A driverless truck needs a wall round its rear drive wheel, closing the chassis and carrying the rear guard. Measure from the wheel's steering axis at floor level: x aft, y sideways, z up.

- Continue two 8 mm side plates, outer faces at y = ±400, which end at x = 80 between z = 30 and 280. The deck's top is at z = 280; its edge will be cut to suit this part.
- Clear the drive unit, which sweeps a 150 mm radius, and an 80 mm upright tube at x = 280 reaching down to z = 170.
- Offer flat outer faces for two M10 guard bolts through (293, ±190, 165), each face turned 17° outward from straight aft.
- Pass scanner leads in 24 mm bushes at y = ±85, z = 165.
- Let a socket 22 mm across reach the wheel's bolts from behind, at y = 0, z = 77.
- Expect knocks through the guard. Make 200 a year.

One strip of 8 mm S235, laser cut and rolled, matches the side plates' thickness, so the faces run through flush at the butt welds. It is 250 mm high, like the plate ends it meets.

The two guard faces set the straight flanks. Between them and the sides I roll corners of 160 mm outside radius, and a 200 mm nose joins the flanks at the back. Even the tighter bends have an inside radius of 152 mm, 19 times the thickness, which is gentle for this steel. At the centre the inner face lies at x = 333, leaving about 13 mm behind the upright tube.

The guard and cable holes fall on the flat flanks and are cut in the blank. The 25 mm wheel-bolt hole lies in the curved nose, so it is drilled after rolling, square to the truck.

The model, in build123d:

```python
"""Skirt.

The plan's x is 1080 more than the brief's: the steering axis stands at x = 1080. The finished piece is then laid with the outside of its
+y flank (the far one) on z = 0. There y is up the truck, and the origin lies on the top edge, over that flank's guard bolt.
"""

import math
from functools import cache
from build123d import *

HALF, SIDE_T = 400, 8  # half the body's width
SIDE_REAR = 1190
DECK_Z = 280
SKIRT_Z, SKIRT_FRONT, SKIRT_R, SKIRT_TURN, NOSE_R = 30, 1160, 160, 73, 200
WHEEL_D = 254
UP = (0, 0, 1)
FORE = (-1, 0, 0)
BOTH = (-1, 1)
CUT = Mode.SUBTRACT
CLEAR = {3: 3.4, 4: 4.5, 5: 5.5, 6: 6.6, 8: 9, 10: 11, 12: 13.5, 16: 17.5}
CABLE_HOLE = 24
SOCKET_HOLE = 25


def sin(degrees):
    return math.sin(math.radians(degrees))


def cos(degrees):
    return math.cos(math.radians(degrees))


def tan(degrees):
    return math.tan(math.radians(degrees))


def on(origin, z=UP, x=None):
    return Location(Plane(origin, x_dir=x, z_dir=z))


def outline(points, plane=Plane.XY):
    """A closed outline through (x, y) or (x, y, corner radius)."""
    area = sum(a[0] * b[1] - a[1] * b[0] for a, b in zip(points, [*points[1:], points[0]]))
    with BuildSketch(plane) as sketch:
        Polygon(*[p[:2] for p in (points if area > 0 else points[::-1])], align=None)
        for x, y, radius in [p for p in points if len(p) > 2]:
            fillet(sketch.vertices().sort_by_distance((x, y, 0))[0], radius)
    return sketch.sketch


def folded(path, t, plane=Plane.XZ):
    """The section of a folded sheet. The path is one skin, as (x, y, inside radius); the metal lies to its left."""
    ways = [(Vector(b[:2]) - Vector(a[:2])).normalized() for a, b in zip(path, path[1:])]
    under, over = [], []
    for p, a, b in zip(path, [ways[0], *ways], [*ways, ways[-1]]):
        q = Vector(p[:2]) + Vector(-a.Y - b.Y, a.X + b.X) * (t / (1 + a.dot(b)))
        left = a.cross(b).Z > 0
        under.append((*p[:2], p[2] + t * left) if len(p) > 2 else p)
        over.append((q.X, q.Y, p[2] + t * (not left)) if len(p) > 2 else (q.X, q.Y))
    return outline(under + over[::-1], plane)


def rod(d, starts, way, length, mode=Mode.ADD):
    with Locations(*[on(start, way) for start in starts]):
        Cylinder(d / 2, length, align=(Align.CENTER, Align.CENTER, Align.MIN), mode=mode)


SKIRT_CORNER = SIDE_REAR + SKIRT_R * tan(SKIRT_TURN / 2)
SKIRT_NOSE = SKIRT_CORNER + HALF / tan(SKIRT_TURN)
GUARD_BOLT_Y = 190
GUARD_BOLT_Z = 165
SCANNER_CABLE_Y = 85


def skirt_face(y, z):
    """A place on the outside of the skirt's straight flank, with z outward."""
    side = math.copysign(1, y)
    return on((SKIRT_NOSE - abs(y) / tan(SKIRT_TURN), y, z), (sin(SKIRT_TURN), side * cos(SKIRT_TURN), 0), UP)


SKIRT_AT = skirt_face(GUARD_BOLT_Y, DECK_Z) * Rot(0, 180, 0) * Rot(0, 0, 90)  # the far flank lies flat


@cache
def skirt_blank():
    flat = SKIRT_AT.inverse()
    plan = [(SKIRT_FRONT, -HALF), (SKIRT_CORNER, -HALF, SKIRT_R - SIDE_T), (SKIRT_NOSE, 0, NOSE_R - SIDE_T), (SKIRT_CORNER, HALF, SKIRT_R - SIDE_T), (SKIRT_FRONT, HALF)]
    with BuildPart() as part:
        extrude(folded(plan, SIDE_T, Plane(flat * Pos(0, 0, SKIRT_Z))), DECK_Z - SKIRT_Z, dir=Plane(flat).z_dir)
        for side in BOTH:
            for d, y in ((CLEAR[10], GUARD_BOLT_Y), (CABLE_HOLE, SCANNER_CABLE_Y)):
                face = Plane(flat * skirt_face(side * y, GUARD_BOLT_Z))
                rod(d, [face.origin + face.z_dir], -face.z_dir, SIDE_T + 2, CUT)
    return part.part


WHEEL_PCD = 100
WHEEL_ACCESS = Plane(SKIRT_AT.inverse() * on((SKIRT_NOSE - NOSE_R / sin(SKIRT_TURN) + NOSE_R, 0, (WHEEL_D - WHEEL_PCD) / 2), FORE))


@cache
def make_skirt():
    with BuildPart() as part:
        add(skirt_blank())
        rod(SOCKET_HOLE, [WHEEL_ACCESS.origin], WHEEL_ACCESS.z_dir, SIDE_T + 2, CUT)  # steered across, the wheel is unbolted through here and drops out of the jacked truck
    return part.part


result = make_skirt()
```
